Design the block that ties the robot's hollow lifting column to its chassis. Datum: the column's axis on the chassis plate; y runs rearward.

- Chassis: 7.94 mm steel, with 9 mm holes at x = ±42, y = −48, 0 and 48, reached from below.
- Column: two sheet halves round the block. Inner faces lie at y = ±83, and at x = ±61 as far back as y = 43, then at x = ±64; corners are cut off by 11.1 mm. Each half has M5 clearance holes 9.5 mm up: at x = ±22 in its end face, and one in each side, at y = −24 (front half) and y = 60 (rear half).
- On top: a tube end with six M3 screws on a 22 mm circle round (0, −38), pressing with up to 1,000 N; two rubber buffers with 10 mm M4 studs at (±28.5, −70).

A 100 N push at shoulder height, 1.2 m up, puts 120 N m on it. Keep it under 22 mm high. 20 a year.

Everything here screws into one block, so it must be thick enough for threads in its edges as well as its faces. I use 19.05 mm 6061 plate at its own thickness: the faces need no cut, and the M5 threads lie at mid height.

The holes in its faces are made first; the plate is then screwed down through them and milled round its outline. That outline follows the column's inside with 0.2 mm of play, and 0.9 mm at the cut corners. It widens from 60.8 to 63.8 mm each side between y = 44 and 52, where the front half ends.

Six M8 threads go right through. A 25 mm screw from below finds 17 mm of thread. Under a sideways 120 N m, the block tips about its edge and the far row of three pulls about 380 N a screw, which is little for M8.

Eight M5 threads, 10 mm deep, hold the sheet halves. They are made last, in the milled edges. The top has six M3 threads for the tube and two M4 for the buffers. A 50 mm hole lies behind the middle.

The part in build123d (millimetres):

```python
"""Column foot. z counts from the floor: the chassis plate's upper face, the brief's datum, lies at z = 36."""

import math
from collections import namedtuple
from build123d import *

SIDES = (1, -1)


def mirrored(points):
    return [(side * x, *rest) for x, *rest in points for side in SIDES]


def both_sides(edge):
    return [*edge, *[(-x, y) for x, y in edge[::-1]]]


def circle_of(diameter, count, first=45):
    angles = [math.radians(first + 360 * k / count) for k in range(count)]
    return [(diameter / 2 * math.cos(a), diameter / 2 * math.sin(a)) for a in angles]


SHEET = 3.04
HALF_INCH = 12.7
THREE_QUARTER_INCH = 19.05
PITCH = {2.5: 0.45, 3: 0.5, 4: 0.7, 5: 0.8, 6: 1, 8: 1.25}  # ISO 261, coarse
Servo = namedtuple("Servo", "name width nose tail high horn_d horn_t circle count screw rated peak grams")
MEDIUM = Servo("Medium servo", 40, 20, 46, 42, 33, 3, 22, 6, 3, 4.3, 13, 240)
CHASSIS_Z = 36
FIXED_COLUMN = (128, 172, 12)
MOVING_COLUMN = (116, 159, 11)
COLUMN_SEAM_Y = 23
COLUMN_LAP = 20
MOVING_FRONT = -MOVING_COLUMN[1] / 2
FOOT_Z = CHASSIS_Z + THREE_QUARTER_INCH
COLUMN_BOLTS = mirrored([(42, -48), (42, 0), (42, 48)])
FRONT_LUGS = mirrored([(28.5, MOVING_FRONT + SHEET + HALF_INCH / 2)])
FOOT_PLAY, FOOT_SCREW_X, FOOT_SCREW_YS = 0.2, 22, (-24, 60)
SCREW_Y = -38
X = Vector(1, 0, 0)
Y = Vector(0, 1, 0)
CUT = Mode.SUBTRACT
LOW = (Align.CENTER, Align.CENTER, Align.MIN)


def frame(origin, z, x=None):
    """A place at origin whose z and x point as given."""
    z = Vector(z)
    return Plane(origin, x_dir=x or (Y if abs(z.X) > 0.9 else X), z_dir=z).location


def rounds(d, z0, z1, at=((0, 0),), on=Location(), mode=Mode.ADD):
    """Round bosses, or holes, from z0 to z1 above the face "on"."""
    with Locations(*[on * Pos(x, y, min(z0, z1)) for x, y in at]):
        Cylinder(d / 2, abs(z1 - z0), align=LOW, mode=mode)


def holes(d, z0, z1, at=((0, 0),), on=Location()):
    rounds(d, z0, z1, at, on, CUT)


def tapped(d, depth, at=((0, 0),), on=Location()):
    """Blind tapped holes into the face "on", drilled three pitches deeper than the thread."""
    holes(d, 0, -depth, at, on)
    holes(d - PITCH[d], 0, -depth - 3 * PITCH[d], at, on)


def outline(points, radius=0, on=Plane.XY):
    """A sketch of a polygon with rounded corners."""
    turning = sum(a[0] * b[1] - b[0] * a[1] for a, b in zip(points, [*points[1:], points[0]]))
    with BuildSketch(on) as sketch:
        Polygon(*(points if turning > 0 else points[::-1]), align=None)
        if radius:
            fillet(sketch.vertices(), radius)
    return sketch.sketch


def horn_holes(size):
    return circle_of(size.circle, size.count, 45 if size.count == 4 else 0)


def end_face(y):
    """The column's front or back at that y; its y is up."""
    return frame((0, y, 0), math.copysign(1, y) * Y, -math.copysign(1, y) * X)


def side_screws(half, y, zs):
    """Both sides of the column, each with a row of places on it."""
    return [(frame((side * half, y, 0), side * X, side * Y), [(0, z) for z in zs]) for side in SIDES]


LAP_Y, FOOT_SCREW_Z = COLUMN_SEAM_Y + COLUMN_LAP, (CHASSIS_Z + FOOT_Z) / 2
COVER_FOOT_SCREWS, FOOT_SCREWS = ([(end_face(way * FIXED_COLUMN[1] / 2), mirrored([(FOOT_SCREW_X, FOOT_SCREW_Z)])), *side_screws(FIXED_COLUMN[0] / 2 + SHEET * (way > 0), y, [FOOT_SCREW_Z])]
                                  for way, y in zip((-1, 1), FOOT_SCREW_YS))

(width, depth, corner), top = FIXED_COLUMN, Pos(0, 0, FOOT_Z)
front, rear, y = width / 2 - SHEET - FOOT_PLAY, width / 2 - FOOT_PLAY, depth / 2 - SHEET - FOOT_PLAY
edge = [(front - corner, -y), (front, corner - y), (front, LAP_Y + 1), (rear, LAP_Y + 9), (rear, y - corner), (rear - corner, y)]
with BuildPart() as foot:
    extrude(outline(both_sides(edge), 8, Plane.XY.offset(CHASSIS_Z)), amount=THREE_QUARTER_INCH)
    holes(8, CHASSIS_Z, FOOT_Z, COLUMN_BOLTS)
    holes(50, CHASSIS_Z, FOOT_Z, [(0, 35)])
    tapped(3, 9, horn_holes(MEDIUM), top * Pos(0, SCREW_Y))
    tapped(4, 11, FRONT_LUGS, top)
    for face, at in (*FOOT_SCREWS, *COVER_FOOT_SCREWS):
        tapped(5, 10, at, face * Pos(0, 0, -SHEET - FOOT_PLAY))

result = foot.part
```
